- The hub of a thin stainless lid, 280 mm across, that closes a nail magazine and carries up to 5.5 kg of nails.
- It is welded to the lid's outer face, round a 16.5 mm hole.
- It slides by hand along a fixed 16 mm spindle each time the nails are refilled, in sawdust.
- A 5 mm pin through the spindle holds it on. The pin's centre is 34.5 mm from the lid's outer face.
- The lid's edge may wobble by no more than 3 mm.
- 120 a year.

The pin's near side is 34.5 − 2.5 = 32 mm from the lid, so a collar of 32 mm just reaches it, and the loaded lid hangs on the pin at the right height.

That length also keeps the lid square. The bore is 16.5 mm, loose enough to slide with dust on the spindle. Half a millimetre of play over 32 mm moves the edge of the lid by 140 × 0.5 / 32 = 2.2 mm, within the 3 mm allowed.

I make it 27 mm outside. The wall of just over 5 mm gives the fillet weld a solid foot beside the thin sheet, and the pin a full face to bear on. It is turned from stainless 304, the lid's own kind of steel, so the weld needs no paint. Chamfers of 0.5 mm at both ends help it onto the spindle.

CAD program (build123d, mm):

```python
"""Disc collar."""

import math
from build123d import *

spindle_d = 16


def outline(points):
    """A face through corners (x, y) or (x, y, radius)."""
    face = Face(Wire.make_polygon([p[:2] for p in points]))
    for x, y, *radius in points:
        if radius:
            face = face.fillet_2d(radius[0], [min(face.vertices(), key=lambda v: math.hypot(v.X - x, v.Y - y))])
    return face


def revolved(points, plane=Plane.XY):
    """The solid of revolution of corners (r, z) or (r, z, radius)."""
    return plane * Solid.revolve(Plane.XZ * outline(points), 360, Axis.Z)


def turned(points, plane=Plane.XY, mode=Mode.ADD):
    add(revolved(points, plane), mode=mode)


def ring_profile(bore, outside, z0, z1, chamfer=0.5):
    a, b, c = bore / 2, outside / 2, chamfer
    return [(a, z0 + c), (a + c, z0), (b - c, z0), (b, z0 + c), (b, z1 - c), (b - c, z1), (a + c, z1), (a, z1 - c)]


collar_length = 32
collar_profile = ring_profile(spindle_d + 0.5, 27, 0, collar_length)

with BuildPart() as collar:
    turned(collar_profile)

result = collar.part
```
